Please draw the piston for a double-acting air cylinder, 6.9 bar on either side. Heights are in mm from the lower end face of the cylinder.
- Bore: 25.4, hard anodised. At the lower end it is widened to 26.1 up to a height of 1.06, then tapers back to 25.4 at 1.65; the seal must stay above that. The upper end face is at 9.62. The stroke must be 4.22, and the piston itself must stop it at both ends.
- Air enters at both ends near the bore wall, outside a 20 diameter, and must get in when the piston is hard against that end.
- The upper end face has a central opening of 8.
- Seal: O-ring 22.5 x 1.5.
- Rod from above: 6.33 in diameter, ending in a spigot 4.8 x 1.3 with a 4.5 x 1 O-ring. It can push the piston sideways with about 70 N.
- A #5-40 x 1/4 flat-head screw, 82°, comes from below. It must enter the rod by 4 and stay below the stop face.

Forces: 350 N up, 328 N down. 1,000 a year.

Room less stroke fixes the height: 9.62 - 4.22 = 5.4 mm. The stops are central bosses 13 mm across, 0.8 mm high below and 0.4 mm above. They keep the rim off both end faces, so air can always get in, and the upper one spans the 8 mm opening. The hardest-pressed place is the floor of the rod's seat, where the spigot's end puts 350 N on about 7 mm² round the screw hole. That is about 50 MPa. Tightening the screw to 0.8 N m adds up to about 170 MPa, which 6061-T6 still bears.

I turn it, with rim, groove and rod seat in one chucking so that they run true, and hard anodise it. The 25.3 mm rim, 0.1 mm under the bore, takes the 70 N sideways at about 2 MPa. A groove 22.8 mm in diameter squeezes the O-ring by about 13%. With the piston at the bottom the groove starts at 1.6 mm, so the middle of the 1.5 mm cord is at least 2.35 mm up and seals on the full bore.

The rod's seat is plain and 2.9 mm deep, with a lead-in for its O-ring. That leaves 2.5 mm for the countersunk screw, whose head sits 0.15 mm below the boss and whose tip enters the rod by 4 mm.

The part in CadQuery (millimetres):

```python
"""Piston. Its bosses end the stroke and keep both air passages open."""

from math import radians, tan
import cadquery as cq

INCH = 25.4
GROWTH = 0.0125
EDGE = 0.2
SEAL_ANGLE = 30  # of the lead-ins that a seal passes
BORE = 1 * INCH
SINK_D = 6.75
SINK_ANGLE = 82
PISTON_D = BORE - 0.1 - 2 * GROWTH
STOP_D = 13
LOWER_STOP_H = 0.8
PISTON_LAND = 0.8
PISTON_GROOVE_D = 22.8  # for a 22.5 x 1.5 O-ring, squeezed 13%
PISTON_GROOVE_W = 1.9
PISTON_SKIRT = 1.5
UPPER_STOP_H = 0.4
PISTON_T = PISTON_LAND + PISTON_GROOVE_W + PISTON_SKIRT
PISTON_H = LOWER_STOP_H + PISTON_T + UPPER_STOP_H
PISTON_GROOVE_Z = LOWER_STOP_H + PISTON_LAND + PISTON_GROOVE_W / 2
PISTON_HOLE = 3.3
HEAD_DEPTH = 0.15  # of the screw's face in the piston
PISTON_SINK_D = SINK_D + 2 * HEAD_DEPTH * tan(radians(SINK_ANGLE / 2))
ROD_SEAT_D = 1 / 4 * INCH + 2 * GROWTH
ROD_SEAT_DEPTH = 2.9

stops = cq.Workplane("XY").circle(STOP_D / 2).extrude(PISTON_H)
groove = (
    cq.Workplane("XY", origin=(0, 0, PISTON_GROOVE_Z))
    .circle(PISTON_D)
    .circle(PISTON_GROOVE_D / 2)
    .extrude(PISTON_GROOVE_W / 2, both=True)
)
piston = (
    cq.Workplane("XY", origin=(0, 0, LOWER_STOP_H))
    .circle(PISTON_D / 2)
    .extrude(PISTON_T)
    .edges("%CIRCLE")
    .chamfer(EDGE)
    .union(stops)
    .cut(groove)
)
# Seats for the screw's head below and for the rod above
piston = (
    piston.faces("<Z")
    .workplane()
    .cskHole(PISTON_HOLE, PISTON_SINK_D, SINK_ANGLE)
    .faces(">Z")
    .workplane()
    .cskHole(ROD_SEAT_D, ROD_SEAT_D + 2 * EDGE, 2 * SEAL_ANGLE, depth=ROD_SEAT_DEPTH)
)

result = piston
```
